- Holds a small laser scanner at the top of a robot's rear slope and shields it from rain and knocks from above.
- Datum: the upper edge of the slope; x to the rear, z down.
- Slope: 2 mm aluminium sheet, falling 46° from the datum. It can be drilled, and screws can be put in from inside. Two fixing points lie 19 down, at 49 either side of the middle.
- Scanner: 38 diameter, 39 high, its lowest 9 tapering to 18 diameter, 90 g, hung upside down with its axis at x 41 and its top 10 above the datum. Two M4 threads in its top, 24 apart. Its lower 15 mm must see out to the rear.
- Its cable enters the slope 42 down, on the middle line.
- Outdoors: sun, rain, dust.
- 40 a year.

The hood is a roof with a sloping foot, and thick only where screws bite. That shape would take several folds and welds in sheet, and 40 a year don't pay for a mould, so it is printed in PA12, and painted against the sun.

It is 110 wide and 58 long. The scanner hangs from a 3 mm roof by two M4 screws in 4.5 mm holes. The rear wall is 2.5 mm thick. Its lower edge slants: it ends 24 mm below the top outside and 25.7 mm inside, so the scanner's lower 16.3 mm stand free of it, 1.3 more than the 15 that must see out. Ending at 26 mm outside, the wall would free only 14.4 mm, 0.6 short; at 25 mm it would free 15.4, and the print's tolerance and the paint could use up the 0.4 to spare.

The two cheeks are 12 mm thick. Each takes a 3.5 mm tapping screw from inside the slope, in a 2.8 mm pilot hole 10 deep and square to the sheet. No screw for the slope shows outside.

The room between the cheeks is 86 wide and open below, so the cable drops straight to its hole and water runs out.

The model, in CadQuery:

```python
"""Scanner hood, in the robot's coordinates: x forward, z up from the floor. The brief's datum, the slope's upper edge, lies at x = -302, z = 585."""

import cadquery as cq

END = 495
DECK = 585
SLOPE_X = -302
TAIL_Z = 386
VISOR_W, VISOR_X, VISOR_TOP = 110, (-366, -308), 598
CLEAR = {3: 3.4, 4: 4.5, 5: 5.5, 6: 6.6, 8: 9, 10: 11}


def on_slope(low, high, z, y):
    """A place on a rear slope that runs from low to high in the side view."""
    x = low[0] + (z - low[1]) * (high[0] - low[0]) / (high[1] - low[1])
    return cq.Plane(origin=(x, y, z), xDir=(0, 1, 0), normal=(low[1] - high[1], 0, high[0] - low[0]))


HULL_SLOPE = ((-END, TAIL_Z), (SLOPE_X, DECK))
VISOR_SCREWS = [on_slope(*HULL_SLOPE, 566, side * (VISOR_W / 2 - 6)) for side in (-1, 1)]
SCANNER_AT = (VISOR_X[0] + 23, 0, VISOR_TOP - 3)


def pilots(body, places):
    """Holes for 3.5 tapping screws in a printed piece; each place is on the mating face and looks into the piece."""
    for place in places:
        body = body.cut(cq.Workplane(place).circle(2.8 / 2).extrude(10))
    return body


def make_scanner_hood():
    rear, front = VISOR_X
    top, foot = [on_slope(*HULL_SLOPE, z, 0).origin for z in (DECK - 6, 552)]
    hood = (
        cq.Workplane("XZ")
        .polyline([(rear, VISOR_TOP), (front, VISOR_TOP), (top.x, top.z), (foot.x, foot.z), (rear, VISOR_TOP - 24)])  # the rear wall ends above the scanner's lower 15, inside too
        .close()
        .extrude(VISOR_W / 2, both=True)
        .edges("|Y and >Z")
        .chamfer(2)
    )
    cavity = (
        cq.Workplane("XY", origin=((rear + 2.5 + front - 3) / 2, 0, foot.z))
        .rect(front - 3 - (rear + 2.5), VISOR_W - 24)
        .extrude(VISOR_TOP - 3 - foot.z)
    )
    hood = pilots(hood.cut(cavity), VISOR_SCREWS)
    scanner_holes = (
        cq.Workplane("XY", origin=SCANNER_AT)
        .pushPoints([(0, -12), (0, 12)])
        .circle(CLEAR[4] / 2)
        .extrude(3.5)
    )
    return hood.cut(scanner_holes)


result = make_scanner_hood()
```
